Design the domed upper cover of a hand-sized massage robot, 20,000 a year, shaken at about 50 Hz. Datum: floor under the body's centre; x along, y across, z up, in mm. The tub below is 128 x 79; the joint arches from z 41.4 at x ±52 to 58.3 mid-length, and end trims carry it up to 46.4 at the noses. Behind it tub and trims carry a lip 1.2 high, set 1.05 inside the outer face. Screws of 2 mm rise through seats at z 45.5 (±43.3, ±17) and 58.3 (15.2, 0); 1.4 mm tub pins stand at (±11, ±35.9), up to z 60.8. A 24 g rotor unit hangs at z 66.3 on 2 mm screws at (9.5, ±9.5) and (-26, ±16.3). Its 8.4 mm tube rises centrally through a 19.2 mm collar seated at z 77; a hub turns above z 78.2. Two key surrounds, 14.3 x 9.5, pass at (±9, 22.5), seated at z 66.2 on 1.7 mm screws at (±2.7, 28.9) and (±17.4, 17.3).

The cover has to look clean outside while carrying the rotor unit, two key surrounds and five closing screws inside. I mould it in ABS with a 2 mm wall, from a polished cavity, with the parting along the arch.

Thick bosses would sink the dome, so every screw post is hollow right up to the wall and only a ring meets it. On the five closing posts, though, the draft thickens that ring to 1.5 mm at the root, 75% of the wall where 60% is the usual limit, and on a plain wall the polish would show it. So the wall's inner face is sunk 0.6 mm over a 7 mm circle round each of these roots, bore included. That leaves 1.4 mm of wall, and the largest circle that fits into the ring's root is about 2 mm across, no more than the wall's own thickness; a plain root would take up to 2.4 mm. Gussets brace the four corner posts. Along the joint the inner layer is cut away, leaving an outer lip 0.95 mm thick that laps over the tub, and small sockets take the tub's pins.

At the crown a solid pad gives the collar its seat at z 77, with a 9.2 mm hole that clears the 8.4 mm tube by 0.4 mm all round. A shallow counterbore in the seat leaves room for a gate mark under the collar. The key openings are 14.5 x 9.7 mm, 0.1 mm clear on each side. Two fine grooves run across the dome, each in an upright plane, at x ±21 from flank to flank. If they leaned 27° from the mould's pull, as a raked line would, one wall of each would face down and hook the cavity by up to 0.2 mm. Their walls open upward by 0.5° a side, which takes them from 0.4 mm wide at the joint to 0.75 mm at the top; 5° a side would make them 4 mm wide there.

CAD program (build123d, mm):

```python
"""Top shell."""

import functools
import math
from build123d import *

BELLY, CROWN = 14.8, 78.3
WAIST = [(64, 0, 41, 35, 0, 0), (62.9, 9.5, 41, 34.9, 6.5, 0), (59.5, 18.5, 41, 34.6, 12.5, 0), (54, 26.5, 42, 34, 18, 0.1), (46.5, 33, 45.5, 32.5, 23, 0.45),
         (36, 36.6, 51, 28, 25.8, 0.9), (24.5, 38.2, 55.1, 20, 26.8, 1), (12.3, 39.2, 57.5, 10, 27, 1), (0, 39.5, 58.3, 0, 27, 1)]
NOSE = [(0, 0), (0.16, 0.008), (0.33, 0.045), (0.49, 0.115), (0.63, 0.21), (0.75, 0.325), (0.86, 0.47), (0.94, 0.63), (0.987, 0.81)]
FLANK = [(0, 0), (0.16, 0.003), (0.32, 0.02), (0.44, 0.06), (0.52, 0.125), (0.6, 0.235), (0.72, 0.395), (0.86, 0.6), (0.96, 0.81)]
DOME = [0, 14, 27, 39, 50, 60, 69, 77, 84]  # degrees round the dome's ellipse
RINGS = 36
WALL, LAP, SEAM, LIP = 2.0, 0.95, 0.1, 1.2  # wall; outer layer of the half-lap joints; gap; height of the lips
DRAFT = 0.6
ARCH_TOP, ARCH_END = 58.3, (52, 41.4)
STRIP_TIP, STRIP_UPPER, STRIP_LOWER = (54.6, 41.4), [(59.5, 44.1), (65, 46.4)], [(59, 38.1), (65, 36.6)]
BAND, GROOVE_DEPTH = [(20.8, 55), (20.6, 79), (21.4, 79), (21.2, 55)], 0.2  # the two seam lines across the dome: upright, and opening upward for the mould's pull
RIM_PIN, RIM_PIN_D = (11, 35.9), 1.4
POST, MID_POST, POST_D = (43.3, 17), (15.2, 0), 4.0
ROOT_RELIEF_D, ROOT_RELIEF = 7, 0.6  # the recess in the wall round each closing post's root, against sink marks
TOWER_TOP = 23.5
MID_TOWER_TOP = 36.3
TUBE_L = 22
PILOT = 1.6
BOSS_D = 4.2
SMALL_PILOT = 1.35


def polar(r, degrees, centre=(0, 0)):
    return centre[0] + r * math.cos(math.radians(degrees)), centre[1] + r * math.sin(math.radians(degrees))


FOOT_T = 1.4
TRAY_RIM = 65.3
HOOD_TOP = 71.3
ROTOR_EAR_T = 1.0
ROTOR_EARS = [(9.5, 9.5), (9.5, -9.5), (-26, 16.3), (-26, -16.3)]
SOCKET_D = 8.4
COLLAR_D = 19.2
COLLAR_SEAT = 77.0
COLLAR_RELIEF_D, COLLAR_RELIEF = 12, 0.5  # the counterbore in the seat, for the collar's gate mark
KEY = (9, 22.5)
KEY_L = 11
KEY_W = 6.2
KEY_GAP = 0.25
LENS_WALL = 1.4
KEY_EYES = [(2.7, 28.9), (17.4, 17.3)]
KEY_Z = 63.6
LENS_Z = 65
LENS_T = 1.2
CORNERS = [(sx * POST[0], sy * POST[1]) for sx in (1, -1) for sy in (1, -1)]
UP = (Align.CENTER, Align.CENTER, Align.MIN)


def boss(at, d, root, tip, draft=1.0, mode=Mode.ADD):
    """A round boss or hole along z, d across at its tip and wider by the draft toward its root."""
    wide = d / 2 + abs(tip - root) * math.tan(math.radians(draft))
    with Locations((*at, min(root, tip))):
        if draft:
            Cone(*((wide, d / 2) if tip > root else (d / 2, wide)), abs(tip - root), align=UP, mode=mode)
        else:
            Cylinder(d / 2, abs(tip - root), align=UP, mode=mode)


def drafted(outline, root, tip, draft=DRAFT, mode=Mode.ADD, radius=0.0):
    """Extrudes an outline from the level root to the level tip, narrowing by the draft; the radius rounds the tip's edges."""
    with BuildPart() as upright:
        extrude(outline, amount=abs(tip - root), taper=draft)
        if radius:
            fillet(upright.faces().sort_by(Axis.Z)[-1].edges(), radius)
    solid = upright.part if tip > root else upright.part.mirror(Plane.XY)
    add(solid.translate((0, 0, root)), mode=mode)


def oblong(x, y, radius=0.0):
    with BuildSketch() as outline:
        with Locations((sum(x) / 2, sum(y) / 2)):
            Rectangle(abs(x[1] - x[0]), abs(y[1] - y[0]))
        if radius:
            fillet(outline.vertices(), radius)
    return outline.sketch


def stadium(at, length, width):
    with BuildSketch() as outline:
        with Locations(at):
            SlotOverall(length, width)
    return outline.sketch


def prism_along(plane, points, start, end, mode=Mode.ADD):
    """Extrudes a polygon that is drawn on a side plane from one offset to another."""
    with BuildSketch(plane.offset(start)) as section:
        Polygon(*points, align=None)
    extrude(section.sketch, amount=end - start, dir=plane.z_dir, mode=mode)


@functools.cache
def meridian(x, y, z, edge_x, edge_y, flank):
    """Evenly spaced points from the belly's edge over the widest line to the crown."""
    shares = [(a + (c - a) * flank, b + (d - b) * flank) for (a, b), (c, d) in zip(NOSE, FLANK)]
    points = [Vector(edge_x + (x - edge_x) * u, edge_y + (y - edge_y) * u, BELLY + (z - BELLY) * v) for u, v in shares]
    points += [Vector(x * c, y * c, z + (CROWN - z) * s) for c, s in (polar(1, t) for t in DOME)]
    points[-1] = Vector(points[-1].X, points[-1].Y, CROWN - 0.16)
    curve = Edge.make_spline(points, tangents=[Vector(x - edge_x, y - edge_y, 0).normalized(), Vector(-x, -y, 3).normalized()], scale=False)
    return [curve @ (k / RINGS) for k in range(RINGS + 1)]


@functools.cache
def skin(depth=0.0):
    """The body as one solid, `depth` inside its outer face: a loft through rings of four like quarters."""
    grid = [meridian(*row) for row in WAIST]
    grid = [[Vector(p.X, -p.Y, p.Z) for p in grid[1]], *grid, [Vector(-p.X, p.Y, p.Z) for p in grid[-2]]]
    rings = []
    for j in range(RINGS + 1):
        quarter = []
        for before, line, after in zip(grid, grid[1:], grid[2:]):
            normal = (after[j] - before[j]).cross(line[j + 1] - line[j - 1]).normalized() if 0 < j < RINGS else Vector(0, 0, 1 if j else -1)
            quarter.append(line[j] - normal * depth)
        edges = []
        for sx, sy, way in ((1, 1, 1), (-1, 1, -1), (-1, -1, 1), (1, -1, -1)):
            ends = [Vector(0, way * sy * quarter[1].Y, 0), Vector(-way * sx * quarter[-2].X, 0, 0)]
            edges.append(Edge.make_spline([(sx * p.X, sy * p.Y, p.Z) for p in quarter][::way], ends[::way], parameters=list(range(len(quarter))), scale=False))
        rings.append(Wire(edges))
    return Solid.make_loft(rings)


@functools.cache
def above(strip_edge, lift=0.0):
    """All that lies above the joint line: the arch, and at the ends the "upper" or "lower" edge of the end trims."""
    curve = [STRIP_TIP, *{"upper": STRIP_UPPER, "lower": STRIP_LOWER}[strip_edge]]
    with BuildPart() as region:
        with BuildSketch(Plane.XZ.shift_origin((0, 0, lift))):
            with BuildLine():
                ThreePointArc((-ARCH_END[0], ARCH_END[1]), (0, ARCH_TOP), ARCH_END)
                for s in (1, -1):
                    Line((s * ARCH_END[0], ARCH_END[1]), (s * STRIP_TIP[0], STRIP_TIP[1]))
                    ThreePointArc(*[(s * x, z) for x, z in curve])
                    Polyline((s * curve[-1][0], curve[-1][1]), (s * 120, curve[-1][1]), (s * 120, 140))
                Line((-120, 140), (120, 140))
            make_face()
        extrude(amount=90, both=True)
    return region.part


def key_places():
    return [((s * KEY[0], KEY[1]), [(s * x, y) for x, y in KEY_EYES]) for s in (1, -1)]


def towers():
    """Each closing screw's place, and the tops of the tub's well and tube round it. A 1.4 mm foot of the drive lies on two of the tubes, so that all four corner seats are at z 45.5."""
    return [((x, y), TOWER_TOP, TOWER_TOP + TUBE_L - (FOOT_T if x * y > 0 else 0)) for x, y in CORNERS] + [(MID_POST, MID_TOWER_TOP, MID_TOWER_TOP + TUBE_L)]


def hollow_boss(at, d, pilot, tip):
    """It hangs from the dome and is cored right up to it, so that only a thin ring meets the polished wall."""
    boss(at, d, CROWN, tip, DRAFT)
    boss(at, pilot + 0.1 - 2 * (CROWN - tip) * math.tan(math.radians(DRAFT)), tip, CROWN, DRAFT, Mode.SUBTRACT)


lens_top = LENS_Z + LENS_T
with BuildPart() as posts:
    for at, well, _ in towers():
        hollow_boss(at, POST_D, PILOT, well + TUBE_L)
    add(skin(LAP), mode=Mode.INTERSECT)
with BuildPart() as gusset:
    drafted(oblong((POST_D / 2 - 0.5, 6), (-0.69, 0.69)), 66, 56, 0.55)
    prism_along(Plane.XZ, [(3, 54), (7, 54), (7, 68)], -1, 1, Mode.SUBTRACT)
with BuildPart() as fittings:
    for x, y in CORNERS:
        sx, sy = math.copysign(1, x), math.copysign(1, y)
        for turn in (90 - 90 * sx, 90 * sy):
            with Locations(Pos(x, y) * Rot(Z=turn)):
                add(gusset.part)
    boss((0, 0), SOCKET_D + 3.2, CROWN, HOOD_TOP + 2.2)
    boss((0, 0), COLLAR_D, CROWN, COLLAR_SEAT - 1.4)
    for at in ROTOR_EARS:
        hollow_boss(at, POST_D, PILOT, TRAY_RIM + ROTOR_EAR_T)
    for at in (at for _, eyes in key_places() for at in eyes):
        hollow_boss(at, BOSS_D - 0.5, SMALL_PILOT, lens_top)
    for at in ((sx * RIM_PIN[0], sy * RIM_PIN[1]) for sx in (1, -1) for sy in (1, -1)):
        hollow_boss(at, RIM_PIN_D + 2.2, RIM_PIN_D + 0.1, ARCH_TOP - 2)
with BuildPart() as reliefs:
    for at, well, _ in towers():
        boss(at, ROOT_RELIEF_D, well + TUBE_L, CROWN, DRAFT)
    add(skin(WALL - ROOT_RELIEF), mode=Mode.INTERSECT)
with BuildPart() as room:
    add(skin(WALL))
    add(reliefs.part)
    add(fittings.part, mode=Mode.SUBTRACT)
with BuildPart() as rebate:
    add(skin(LAP))
    add(above("upper", LIP + 2 * SEAM), mode=Mode.SUBTRACT)
with BuildPart() as seams:
    for s in (1, -1):
        prism_along(Plane.XZ, [(s * x, z) for x, z in BAND], -45, 45)
    add(skin(GROOVE_DEPTH), mode=Mode.SUBTRACT)
with BuildPart() as shell:
    add(skin())
    add(above("upper", SEAM), mode=Mode.INTERSECT)
    add(room.part, mode=Mode.SUBTRACT)
    add(rebate.part, mode=Mode.SUBTRACT)
    add(seams.part, mode=Mode.SUBTRACT)
    add(posts.part)
    with BuildPart(mode=Mode.SUBTRACT):
        boss((0, 0), COLLAR_D + 0.2, COLLAR_SEAT, CROWN + 1, 0)
        boss((0, 0), COLLAR_RELIEF_D, COLLAR_SEAT - COLLAR_RELIEF, CROWN, 0)
        boss((0, 0), SOCKET_D + 0.8, HOOD_TOP, CROWN, 0)
        for at in ROTOR_EARS[2:]:
            boss(at, PILOT, TRAY_RIM, TRAY_RIM + 5.6, 0)
        for key, eyes in key_places():
            drafted(stadium(key, *[v + 2 * (KEY_GAP + LENS_WALL + SEAM) for v in (KEY_L, KEY_W)]), lens_top, CROWN, 0)
            boss(eyes[0], SMALL_PILOT, lens_top - 1, KEY_Z + 6.5, 0)
        for sx in (1, -1):
            for sy in (1, -1):
                boss((sx * RIM_PIN[0], sy * RIM_PIN[1]), RIM_PIN_D + 0.2, ARCH_TOP, ARCH_TOP + 3, 0)

result = shell.part
```
